Play in a steering gear is set by one screwed part on top of its housing, which this brief covers. Heights are above the rack's axis.
- It screws into an M36 x 1.5 thread in an aluminium tower. The thread runs from 22 mm up to the tower's top at 37 mm.
- Below it slides a yoke 31.88 mm across, with an 18 mm pocket in its top face. The yoke's top rests at 26.85 mm and must be stopped after lifting 0.15 mm, with up to 3.2 kN.
- A spring, 17 mm outside and 12 mm inside, pushes up against this part at 33 mm.
- A mechanic sets it from above with a common spanner; thread compound then locks and seals it.
- 10,000 a year.

Die casting in aluminium A380 forms the disc, hexagon and spring seat in one shot. Only the threaded rim needs turning.

The disc is 10 mm thick. With its lower face at 27 mm its top is flush with the tower, and there are 5 mm of thread below for taking up wear. A pitch of 1.5 mm makes the setting simple: screw down to contact, then back off a tenth of a turn for 0.15 mm.

A hollow in the underside, 24 mm across and 6 mm deep, seats the spring at its proper height. The rim round it stops the yoke on a ring from 12 to 15.9 mm radius, about 350 mm², so 3.2 kN presses with 9 MPa.

The hexagon is 12 mm across flats and 6 mm high, with 2° of draft. A tapered core hole runs up into it from the hollow, so that no thick lump of metal is left in the middle.

CAD program (OpenSCAD, mm):

```openscad
// Adjuster plug. Its lower face is at z = 0, which lies 27 mm above the rack's axis.

$fn = 96;

TOWER_TOP = 37;
POCKET_AT = 16;
SPRING_L = 17;
PLUG_D = 36;
PLUG_H = 10;
PLUG_HEX = 12;
HEX_H = 6;
HEX_TAPER = 2;
HEX_FILLET = 0.6;
PLUG_CAVITY_D = 24;
PLUG_AT = TOWER_TOP - PLUG_H; // screwed down on the yoke, then backed off a tenth of a turn

eps = 0.01;

// A solid about z, from the corners [r, z] of its half section.
module revolved(outline) {
    rotate_extrude() polygon(outline);
}

// The tapered spanner hexagon, with its top edges rounded.
module hexagon() {
    arc_steps = 16;
    arc_z = HEX_H - HEX_FILLET;
    arc_x = PLUG_HEX / 2 - arc_z * tan(HEX_TAPER) - HEX_FILLET / cos(HEX_TAPER);

    // half section across the flats, widened to run through the corners
    rotate_extrude($fn = 6)
        scale([1 / cos(30), 1])
            polygon(concat(
                [[0, -eps], [PLUG_HEX / 2, -eps], [PLUG_HEX / 2, 0]],
                [for (i = [0 : arc_steps])
                    let (a = HEX_TAPER + (90 - HEX_TAPER) * i / arc_steps)
                    [arc_x + HEX_FILLET * cos(a), arc_z + HEX_FILLET * sin(a)]],
                [[0, HEX_H]]
            ));
}

// The spanner hexagon and the cored hollow that seats the spring, on a plain disc.
module plug_head() {
    depth = POCKET_AT + SPRING_L - PLUG_AT;

    difference() {
        union() {
            cylinder(r = PLUG_D / 2 - 2, h = PLUG_H);
            translate([0, 0, PLUG_H]) hexagon();
        }
        revolved([
            [0, -eps],
            [PLUG_CAVITY_D / 2, -eps],
            [PLUG_CAVITY_D / 2, 0],
            [PLUG_CAVITY_D / 2 - 0.5, depth - 1],
            [PLUG_CAVITY_D / 2 - 1.5, depth],
            [4, depth],
            [2.5, depth + 5],
            [0, depth + 5]
        ]);
    }
}

module plug() {
    r = PLUG_D / 2;

    union() {
        revolved([
            [r - 3, 0],
            [r - 1, 0],
            [r, 1],
            [r, PLUG_H - 3],
            [r - 1, PLUG_H - 2],
            [r - 1, PLUG_H],
            [r - 3, PLUG_H]
        ]);
        plug_head();
    }
}

plug();
```
